This piece is the underside of a 7 g indoor toy quadcopter. It carries the contents and lands on the floor. Sizes are in mm, from the floor at the centre.

- Four motors, 4 across, upright at (±11, ±11), undersides at 3.5. A lead bead on each one's inner side is 1.3 wide, reaches 2.7 from the axis and ends at 5.9; it must not turn.
- Battery, 12.6 square and 8 high, centred, top at 9.3; needs air.
- Circuit board resting at 10.3. Its edge: 9.4 radius hollows, 7.3 from the centre at mid-side; 3.3 round each motor axis.
- Charge socket under the board: 4.2 wide, 1.75 high, mouth at x = 7.4.
- An LED under the board at each outer corner, 2.7 from the motor axis; needs room down to 9.4.
- Cover with a rigid lug at each outer corner: 2.4 wide, tip 4.15 from the motor axis, 10.9 to 11.7 high. Its top rises inward at 20° for 0.3, then at 50°. Closes by a push and stays shut.
- 20 N down on any motor; 1.5 m falls.
- 200,000 a year.

The cover's lugs are rigid, so this piece has to give. Each corner gets a loop whose bar lies 3.6 mm from the motor axis, a catch of 0.55 mm. I estimate 5.6 % strain in its posts, which calls for polypropylene and is still to be tested. Notches behind the posts free them to bend. The bar's underside is at 12.06 mm, 0.05 mm into the lug's 50° slope, so it pulls the cover down.

It is injection moulded in a tool without slides: the side windows form where the mould halves meet. Walls are 0.8 mm, 0.7 in the sleeves round the motors, and 0.75 in the battery tub, which leaves 0.25 mm round the battery. Windows and floor slots let air in.

Each motor stands on a 0.8 mm bridge between two legs. Under 20 N its two 1.5 mm roots see 20 / (2 × 1.5 × 0.8) = 8 MPa in shear; bending is to be tested. Four crush ribs grip the can, and a duct 1.5 mm wide inside holds the lead bead's top.

The model, in build123d:

```python
"""Lower shell."""

import functools
import math
from build123d import *

ROTOR_PITCH = 22
POD_R = 3.3
WAIST = 7.3  # centre to the middle of a bay
BAY_R = 9.4
SHOULDER_SWELL, ARM_SWELL = (0.22, 24, 5), (0.3, 43, 6.5)  # the rim swells where a shoulder ends and along each arm: how far, at what angle about the bay's centre, and over what angle
BAY_FAN = range(-72, 73, 3)  # angles about a bay's centre at which its rim is laid out
ARM = ROTOR_PITCH / math.sqrt(2)  # centre to a rotor's axis
BAY_CENTRE = WAIST + BAY_R
SHELL_WALL = 0.8
TUB_WALL = 0.75
DRAFT = 1
SLOPE = math.tan(math.radians(DRAFT))
LEAD_IN = 0.3
BOARD_Z, BOARD_T = 10.3, 0.6
SEAM_Z = BOARD_Z + BOARD_T
PART_GAP = 0.2  # from a soldered part to the shell round it
SOCKET_H = 1.75
SOCKET_SPAN = 4.2
MOTOR_Z = 3.5
LUG_TIP, LUG_W, LUG_H = 4.15, 2.4, 0.8
LUG_LEDGE, LUG_LEDGE_FALL = 0.3, 20  # the ledge at its tip holds against a pull; it lies clear below the loop's bar, which sinks as it swings open
LUG_WEDGE = 50  # behind the ledge its top rises steeply: the bar rides up it, takes up the play and draws both shells onto the board
WEDGE_R, WEDGE_Z = LUG_TIP - LUG_LEDGE, SEAM_Z + LUG_H + LUG_LEDGE * math.tan(math.radians(LUG_LEDGE_FALL))  # the foot of the wedge
ARM_FLOOR_Z, ARM_EDGE_R, ARM_LEAN = 7.8, 1.4, 8
TUB_Z, TUB_W, TUB_R, TUB_EDGE_R, TUB_DRAFT = 0.55, 14.6, 1.4, 0.4, 0.6
CELL_Z = TUB_Z + TUB_WALL  # the cell lies on the floor of the tub
WINDOW_W, WINDOW_PITCH, WINDOW_TOP, WINDOW_R = 2.5, 5.9, 5.3, 0.25
FLOOR_SLOT_R, FLOOR_SLOT_W, FLOOR_SLOT_ARC = 4, 1.2, 30  # cooling for the cell
BOWL_BELLY, BOWL_FOOT = (3.15, 8.9), (2.85, 7.5)  # radius, height
SLEEVE_R, SLEEVE_Z = 2.75, 5.4
LEG_R, LEG_T, LEG_ARC, LEG_TAPER, FOOT_EDGE_R = 2.25, 1.1, 52, 0.6, 0.33
FOOT_R, BRIDGE_T = 1.45, 0.8
SEAT_R = 2.01  # at the bridge; drafted above it
RIB_TIP, RIB_R, RIB_H, RIB_ANGLE = 1.95, 0.3, 2.4, 22  # four crush ribs, 0.1 tight on the can
DUCT_W, DUCT_END, DUCT_R = 3, 3.55, 1.25  # the duct for the motor's leads, on the inner side of each sleeve
LOOP_R0, LOOP_R1, LOOP_W, LOOP_TOP, LOOP_EDGE_R = 3.6, 4.35, 4.6, 13.1, 0.7
LOOP_WINDOW_W, LOOP_ROOT_Z, LOOP_KNEE, LOOP_LEAN, LOOP_TAPER = 2.7, 7.6, (3.9, 8.7), 0.04, 0.04
LOOP_RAMP, LOOP_RAMP_H = 0.25, 0.8  # lead-in on the bar
LATCH_GRIP = 0.05  # the bar is drawn so far into the lug's wedge, and stands as far sprung
BAR_Z = WEDGE_Z + (WEDGE_R - LOOP_R0) * math.tan(math.radians(LUG_WEDGE)) - LATCH_GRIP
POST_NOTCH_FROM, POST_NOTCH_TO, POST_NOTCH_Z, POST_NOTCH_R, POST_NOTCH_EDGE_R = 22, 45, 8.4, 3, 0.3
LAMP_ROOM_Z = 9.4  # between the notches the bowl stops under the LED
UP = (Align.CENTER, Align.CENTER, Align.MIN)
DOWN = (Align.CENTER, Align.CENTER, Align.MAX)


def pods():
    """The four rotor axes, each with its x pointing out along the arm."""
    return PolarLocations(ARM, 4, 45)


def swell(angle, far, middle, spread):
    return far * math.exp(-((abs(angle) - middle) / spread) ** 2)


def bay_rim(angle):
    """From a bay's centre to the rim that canopy, board and lower shell share."""
    return BAY_R - swell(angle, *SHOULDER_SWELL) - swell(angle, *ARM_SWELL)


def arc_slot(radius, arc, width, middle=0):
    with BuildSketch() as slot:
        SlotArc(Edge.make_circle(radius, start_angle=middle - arc / 2, end_angle=middle + arc / 2), width)
    return slot.sketch


def bay_section(angle, wall):
    """What a bay takes out of the tray at that angle: the side leans in, and is rounded to the floor."""
    top, floor = BOARD_Z + 2, ARM_FLOOR_Z + wall - 0.02
    side = lambda z: bay_rim(angle) + wall + (BOARD_Z - z) * math.tan(math.radians(ARM_LEAN))
    with BuildSketch(Plane.XZ.rotated((0, 0, 180 + angle))) as section:
        Polygon((1, floor - 1), (BAY_R + 2, floor - 1), (BAY_R + 2, floor), (side(floor), floor), (side(top), top), (1, top), align=None)
        fillet(section.vertices().sort_by_distance((side(floor), floor))[0], ARM_EDGE_R - wall)
    return section.sketch


@functools.cache
def shell_tray(wall=0):
    """The shallow X under the board: a disc less four lofted bays. With a wall: the room inside, which runs on above the rim."""
    top, floor = BOARD_Z + bool(wall), ARM_FLOOR_Z + wall
    with BuildPart() as bay:
        loft([bay_section(angle, wall) for angle in BAY_FAN])
    with BuildPart() as tray:
        with BuildSketch(Plane.XY.offset(floor)):
            Circle(ARM - 1)
        extrude(amount=top - floor)
        with PolarLocations(BAY_CENTRE, 4):
            add(bay.part, mode=Mode.SUBTRACT)
    return tray.part


def shell_tub(wall=0):
    with BuildPart() as tub:
        with BuildSketch(Plane.XY.offset(TUB_Z + wall)):
            RectangleRounded(TUB_W - 2 * wall, TUB_W - 2 * wall, TUB_R - wall)
        extrude(amount=BOARD_Z + bool(wall) - TUB_Z - wall, taper=-TUB_DRAFT)
        fillet(tub.edges().group_by(Axis.Z)[0], TUB_EDGE_R)
    return tub.part


def shell_duct(wall=0):
    """The lead duct, from the foot of the sleeve up into the arm. With a wall: the way inside."""
    with BuildPart() as duct:
        with BuildSketch(Plane.XY.offset(SLEEVE_Z)):
            RectangleRounded(DUCT_END - wall, DUCT_W - 2 * wall, DUCT_R - wall, align=(Align.MAX, Align.CENTER))
        extrude(amount=BOARD_Z - (not wall) - SLEEVE_Z, taper=-DRAFT)
    return duct.part


def shell_cage():
    """A bowl, a sleeve with its lead duct, two legs, and the bridge on which the motor stands."""
    with BuildPart() as cage:
        with BuildSketch(Plane.XY.offset(BOWL_FOOT[1])):
            add([arc_slot(LEG_R, LEG_ARC, LEG_T, middle) for middle in (90, 270)])
        extrude(amount=BOWL_FOOT[1], dir=(0, 0, -1), taper=LEG_TAPER)
        fillet(cage.edges().group_by(Axis.Z)[0], FOOT_EDGE_R)
        with BuildSketch(Plane.XZ):  # rounded feet
            with Locations((0, FOOT_R - 0.2)):
                Circle(FOOT_R)
                Rectangle(2 * FOOT_R, BOARD_Z, align=(Align.CENTER, Align.MIN))
        extrude(amount=POD_R, both=True, mode=Mode.INTERSECT)
        with BuildSketch(Plane.XZ):
            with BuildLine():
                ThreePointArc((POD_R, BOARD_Z), BOWL_BELLY, BOWL_FOOT)
                Polyline(BOWL_FOOT, (0, BOWL_FOOT[1]), (0, BOARD_Z), (POD_R, BOARD_Z))
            make_face()
        revolve(axis=Axis.Z)
        with Locations((0, 0, SLEEVE_Z)):
            Cone(SLEEVE_R - 2 * SLOPE, SLEEVE_R, BOWL_FOOT[1] - SLEEVE_Z, align=UP)
        add(shell_duct())
        with Locations((0, 0, MOTOR_Z)):
            Cylinder(RIB_TIP - 0.02, BRIDGE_T, align=DOWN)
    return cage.part


def shell_loop():
    """The catch at the tip of an arm: two posts and a bar, chamfered to let the lug in."""
    with BuildPart() as loop:
        with BuildSketch(Plane.XZ) as profile:
            with BuildLine():
                ThreePointArc((BOWL_FOOT[0], LOOP_ROOT_Z), LOOP_KNEE, (LOOP_R1, BOARD_Z))
                Polyline((LOOP_R1, BOARD_Z), (LOOP_R1 - LOOP_TAPER, LOOP_TOP), (LOOP_R0 + LOOP_RAMP, LOOP_TOP), (LOOP_R0, LOOP_TOP - LOOP_RAMP_H), (LOOP_R0 - LOOP_LEAN, BOARD_Z),
                         (POD_R - 0.3, BOARD_Z), (BOWL_FOOT[0] - 0.2, LOOP_ROOT_Z), (BOWL_FOOT[0], LOOP_ROOT_Z))
            make_face()
            fillet(profile.vertices().sort_by_distance((LOOP_R1, LOOP_TOP))[0], 0.2)
        revolve(axis=Axis.Z)
        with BuildSketch(Plane.YZ) as front:
            half = LOOP_W / 2
            Polygon((0.2 - half, LOOP_ROOT_Z), (half - 0.2, LOOP_ROOT_Z), (half, BOARD_Z), (half - 0.05, LOOP_TOP), (0.05 - half, LOOP_TOP), (-half, BOARD_Z), align=None)
            fillet(front.vertices().group_by(Axis.Y)[-1], LOOP_EDGE_R)
            add(loop_window(), mode=Mode.SUBTRACT)
        extrude(amount=LOOP_R1 + 1, mode=Mode.INTERSECT)
    return loop.part


def loop_window():
    with BuildSketch() as window:
        with Locations((0, BAR_Z)):
            Trapezoid(LOOP_WINDOW_W + 0.15, BAR_Z - BOWL_FOOT[1], 90 - DRAFT, align=(Align.CENTER, Align.MAX))
        fillet(window.vertices().group_by(Axis.Y)[-1], (LOOP_WINDOW_W - LUG_W) / 2)
    return window.sketch


@functools.cache
def shell_skin():
    with BuildPart() as skin:
        add(shell_tray())
        add(shell_tub())
        with pods():
            add(shell_cage())
            add(shell_loop())
        for side in range(4):  # two windows in each wall of the tub, open through the edge of its floor
            with BuildSketch(Plane.YZ.rotated((0, 0, 90 * side)).offset(TUB_W / 2 - TUB_WALL - TUB_EDGE_R - 0.1)) as windows:
                with GridLocations(WINDOW_PITCH, 0, 2, 1):
                    Trapezoid(WINDOW_W + 0.1, WINDOW_TOP, 90 - DRAFT, align=(Align.CENTER, Align.MIN))
                fillet(windows.vertices().group_by(Axis.Y)[-1], WINDOW_R)
            extrude(amount=2 * SHELL_WALL, mode=Mode.SUBTRACT)
        with BuildSketch():  # vents in the floor
            add([arc_slot(FLOOR_SLOT_R, FLOOR_SLOT_ARC, FLOOR_SLOT_W, 90 * side) for side in range(4)])
        extrude(amount=CELL_Z, dir=(0, 0, 1), mode=Mode.SUBTRACT)
    return skin.part


@functools.cache
def shell_room():
    """What the lower shell holds, to 1 above its rim: cell, socket, motors and LEDs."""
    with BuildPart() as seat:
        with BuildSketch(Plane.XZ):
            Polygon((0, MOTOR_Z), (SEAT_R, MOTOR_Z), (SEAT_R + 0.04, BOWL_FOOT[1]), (BOWL_BELLY[0] - SHELL_WALL, BOWL_BELLY[1] + 0.3), (POD_R - SHELL_WALL, BOARD_Z + 1), (0, BOARD_Z + 1), align=None)
        revolve(axis=Axis.Z)
        with Locations((0, 0, MOTOR_Z)):  # crush ribs on the legs
            with Locations([Vector(RIB_TIP + RIB_R, 0).rotate(Axis.Z, leg + side * RIB_ANGLE) for leg in (90, 270) for side in (1, -1)]):
                Cylinder(RIB_R, RIB_H, align=UP, mode=Mode.SUBTRACT)
                with Locations((0, 0, RIB_H)):
                    Cone(RIB_R, RIB_R / 3, 2 * LEAD_IN, align=UP, mode=Mode.SUBTRACT)
        add(shell_duct(TUB_WALL))
    with BuildPart() as notches:
        for start in (POST_NOTCH_FROM, -POST_NOTCH_TO):
            with BuildSketch(Plane.XZ.rotated((0, 0, start))) as profile:
                Polygon((1, POST_NOTCH_Z), (POST_NOTCH_R, POST_NOTCH_Z), (LOOP_R0 - 4 * LOOP_LEAN, BOWL_BELLY[1] + 0.3), (LOOP_R0 - LOOP_LEAN, BOARD_Z), (1, BOARD_Z), align=None)
                fillet(profile.vertices().sort_by_distance((POST_NOTCH_R, POST_NOTCH_Z))[0], POST_NOTCH_EDGE_R)
            revolve(axis=Axis.Z, revolution_arc=POST_NOTCH_TO - POST_NOTCH_FROM)
        with BuildSketch(Plane.XZ.rotated((0, 0, -POST_NOTCH_FROM))):
            Polygon((1, LAMP_ROOM_Z), (POD_R + LOOP_LEAN, LAMP_ROOM_Z), (LOOP_R0 - LOOP_LEAN, BOARD_Z), (1, BOARD_Z), align=None)
        revolve(axis=Axis.Z, revolution_arc=2 * POST_NOTCH_FROM)
    with BuildPart() as room:
        add(shell_tray(SHELL_WALL))
        add(shell_tub(TUB_WALL))
        with pods():
            add(seat.part)
            add(notches.part)
        with BuildSketch(Plane.XY.offset(BOARD_Z - SOCKET_H - PART_GAP)):
            with Locations((WAIST, 0)):
                Rectangle(3, SOCKET_SPAN + 2 * PART_GAP)
        extrude(amount=SOCKET_H + PART_GAP + 1, taper=-DRAFT)
    return room.part


with BuildPart() as shell:
    add(shell_skin())
    add(shell_room(), mode=Mode.SUBTRACT)

result = shell.part
```
